Two of these plates, side by side, form the swinging arm of a pneumatic gripper, so 1,000 are needed a year. With the pivot as datum, each plate holds a pressed-in bush of 10 mm outside diameter there. An 8 mm pin is pressed in 29.5 mm ahead and 4 mm up, and the 5 mm end of another 13.7 mm behind and 1 mm up. With the jaw shut, the front pin pushes the plate up with 0.47 kN, the rear one with 1.02 kN, and the pivot holds it down. The arm swings 21 degrees at ten strokes a minute. Each plate runs in a gap 3.6 mm wide, between a hook and the wall of the head, and the head's roof passes 7 mm above the pivot's height over the tail. Under the tail, a round-nosed slide runs in the same gap: its top lies 8.5 mm below the pivot, and with the jaw shut its nose reaches forward to 7.6 mm behind the pivot. Forming oil and grit are present.

A 3 mm plate leaves 0.3 mm of play on each side of the 3.6 mm gap. Everything else is outline, so I cut it by laser from tempered 42CrMo4, which needs no heat treatment afterwards that could warp it.

The worst section is at the pivot, where the bush takes 10 mm out of a depth of 17. The top edge runs straight on from the tail, at the height that the roof allows there. That leaves only 1.5 mm above the bush, so I put 5.5 mm below it. The front pin bends this section with 472 × 29.5 = 13.9 N m, which gives about 230 MPa in the thin upper edge, well inside what tempered 42CrMo4 bears.

Round ends follow the pins, with 2 mm of steel round the front one and 3 mm round the rear one. Both plates of an arm are stacked and reamed together, so that their three holes line up and the pressed pins stand square.

The model, in CadQuery:

```python
"""Side plate. One of the pair that makes the arm: the link lifts its tail, and the cross pin in its nose presses the hook shut.

x runs to the rear and y up; the pivot lies at (7.5, 14), not at the origin.
"""

from math import sqrt
import cadquery as cq

EDGE = 0.3
PIVOT = (7.5, 14)
LINK_L = 15
LINK_R = 5.5
KNEE = (20.6, 0)
OVER_CENTRE = 0.6
TAIL = (KNEE[0] + OVER_CENTRE, KNEE[1] + sqrt(LINK_L**2 - OVER_CENTRE**2))
TAIL_END_D = 5
BUSH_D = 10
PLATE_T = 3
CROSS = (-22, 18)
CROSS_D = 8
SIDE_NOSE_R, SIDE_TOP, SIDE_BELLY = 6, TAIL[1] + LINK_R, 3.5
ARM_TOP, ARM_UNDER = CROSS[1] + SIDE_NOSE_R, CROSS[1] - SIDE_NOSE_R
SIDE_ARM = [(-5.5, SIDE_BELLY, 6), (-12.5, ARM_UNDER, 7), (CROSS[0], ARM_UNDER), (CROSS[0], ARM_TOP), (-6.5, ARM_TOP, 12),
            (0.5, SIDE_TOP, 6), (TAIL[0], SIDE_TOP)]
SIDE_ROOT = [(TAIL[0], TAIL[1] - LINK_R), (19, TAIL[1] - LINK_R, 4), (10.5, SIDE_BELLY, 8)]


def outline(corners):
    """A sketch through corners (x, y) or (x, y, radius)."""
    points = [c[:2] for c in corners]
    sketch = cq.Sketch().polygon(points + points[:1])
    for x, y, radius in (c for c in corners if len(c) == 3):
        sketch = sketch.reset().vertices(cq.selectors.NearestToPointSelector((x, y, 0))).fillet(radius)
    return sketch.reset()


def mouths(part, d):
    """The round edges of diameter d."""
    return part.edges("%CIRCLE").filter(lambda e: e.IsClosed() and abs(2 * e.radius() - d) < 0.001)


def pin_holes(part, *holes):
    """Through holes (centre, d) with a lead-in at each mouth."""
    for centre, d in holes:
        part = part.faces(">Z").workplane(origin=(*centre, PLATE_T)).hole(d)
        part = mouths(part, d).chamfer(EDGE)
    return part


plate = cq.Workplane("XY").placeSketch(outline(SIDE_ARM + SIDE_ROOT)).extrude(PLATE_T)
for centre, radius in ((CROSS, SIDE_NOSE_R), (TAIL, LINK_R)):
    plate = plate.union(cq.Workplane("XY").center(*centre).circle(radius).extrude(PLATE_T))

result = pin_holes(plate, (PIVOT, BUSH_D), (TAIL, TAIL_END_D), (CROSS, CROSS_D))
```
